We need the piece that ties the two posts of a robot's pedestal together. The pedestal is a painted steel weldment on top of a moulding press.

Datum: the middle of the foot plate's top face, with y along the line of the posts and z up. The posts' facing sides stand at y = ±235 mm; each post is 100 mm wide across that line. The head plate's underside lies at z = 286 mm.

When the robot's carriage overruns into its end stop, 4.6 kN comes in at the head along y, either way. The piece should carry this as shear between head and foot, so that the posts do not have to bend. Oil mist and dust settle on it. 150 a year.

A flat plate in the plane of the posts is the stiffest answer to a force along that plane, and needs no bend. It fills the whole field, 470 x 286 mm, so all four edges can be welded to posts, foot and head.

I take 6 mm S235, laser-cut. A window of 125 x 50 mm with 12 mm corners sits low in the middle and leaves a 15 mm strip above the foot. Across the window, 345 mm of plate remains, so the overrun gives 4600 / (345 x 6) = 2.2 N/mm² of shear. Strength would allow much thinner sheet; 6 mm gives the edge welds some substance and stays flat in handling. The rounded window corners keep cracks from starting. It is painted with the finished pedestal.

The part in CadQuery (millimetres):

```python
"""Web."""

import cadquery as cq

POST_D = 80
POST_H = 286
POST_Y = 275
WEB_T = 6
WEB_WINDOW = (125, 50)
WEB_WINDOW_Z = 40

window = (
    cq.Workplane("YZ", origin=(0, 0, WEB_WINDOW_Z))
    .rect(*WEB_WINDOW)
    .extrude(WEB_T, both=True)
    .edges("|X")
    .fillet(12)
)

web = (
    cq.Workplane("XY")
    .box(WEB_T, 2 * POST_Y - POST_D, POST_H, centered=(True, True, False))
    .cut(window)
)

result = web
```
